- Closes the step between two covers at the right front corner of a cabinet, where a white side panel stands out past a dark corner cover.
- Datum: x right and y rearward from the machine's probing centre (not the middle of the cabinet), z up from the floor.
- The side panel is 2 mm steel, with its back at x 618. The corner cover's outer face is at x 600.
- The side panel's front edge is a blunt V that the rim has to follow. Its corners (y, z) are (−513, 1,060), (−668, 625) and (−488, 140), rounded to 25, 100 and 25 mm. From the first and last, the edge runs level to the rear.
- The rim may reach back to y −460, and must be flush with the deck at z 1,060.
- It carries nothing but the touch of hands, and is seen from the front.
- 20 a year, for indoor use.

The obvious way to close the step is a flange folded from the side panel. But this edge turns through three arcs, and a flange round an outward arc has to shrink as it is folded. A press brake only makes straight folds. So the rim is a separate strip, welded to the panel's back.

The strip is 18 mm wide, from x 600 to 618, and fills the step exactly. It is 2 mm DC01 like the panel, and its outer face follows the panel's outline, so the two meet without a ledge. All three bends go the same way. Their inside radii are 23, 98 and 23 mm, which is the outline less the sheet's thickness.

Both ends run level to y −460. The upper one continues the surface of the deck.

The blank is a plain laser-cut strip. Rim and panel are powder coated together after welding, which also covers the joint.

CAD program (FreeCAD, mm):

```python
"""Wing rim."""

import math
import FreeCAD as App
import Part
from FreeCAD import Vector

T = 2  # sheet
DECK_Z = 1060
SKIRT_Z = 140
RIGHT_X = 620
WING_SEAM_Y = -459
CORNER_X = 600
WING_VEE = [(-513, DECK_Z, 25), (-668, 625, 100), (-488, SKIRT_Z, 25)]  # y, z, radius


def outline(points):
    """A face inside the corners (y, z, radius), at x = 0."""
    runs = []
    for before, here, after in zip(points[-1:] + points[:-1], points, points[1:] + points[:1]):
        corner, radius = Vector(0, here[0], here[1]), here[2]
        if not radius:
            runs.append([corner])
            continue
        a = (Vector(0, before[0], before[1]) - corner).normalize()
        b = (Vector(0, after[0], after[1]) - corner).normalize()
        half = a.getAngle(b) / 2
        leg = radius / math.tan(half)
        middle = corner + (a + b).normalize() * (radius / math.sin(half) - radius)
        runs.append([corner + a * leg, middle, corner + b * leg])
    edges = []
    for run, following in zip(runs, runs[1:] + runs[:1]):
        if len(run) == 3:
            edges.append(Part.Arc(*run).toShape())
        edges.append(Part.LineSegment(run[-1], following[0]).toShape())
    return Part.Face(Part.Wire(edges))


def fold(span, path, t=T):
    """Bent sheet over a span of X. The metal lies left of the path, which bends left; corners give their outside radius."""
    spots = [Vector(0, p[0], p[1]) for p in path]
    ways = [(b - a).normalize() for a, b in zip(spots, spots[1:])]
    near, far = [], []
    for given, spot, a, b in zip(path, spots, ways[:1] + ways, ways + ways[-1:]):
        offset = spot + Vector(0, -a.z - b.z, a.y + b.y) * (t / (1 + a.dot(b)))
        radius = given[2] if len(given) > 2 else 0
        near.append((spot.y, spot.z, radius))
        far.append((offset.y, offset.z, radius - t if radius else 0))
    face = outline(near + far[::-1])
    face.translate(Vector(span[0], 0, 0))
    return face.extrude(Vector(span[1] - span[0], 0, 0))


rim = fold((CORNER_X, RIGHT_X - T), [(WING_SEAM_Y - 1, DECK_Z), *WING_VEE, (WING_SEAM_Y - 1, SKIRT_Z)])

# dimensioned in the machine's coordinates, then moved so that its own origin is their point (600, -459, 140)
result = rim.translated(Vector(-CORNER_X, -WING_SEAM_Y, -SKIRT_Z))
Part.show(result)
```
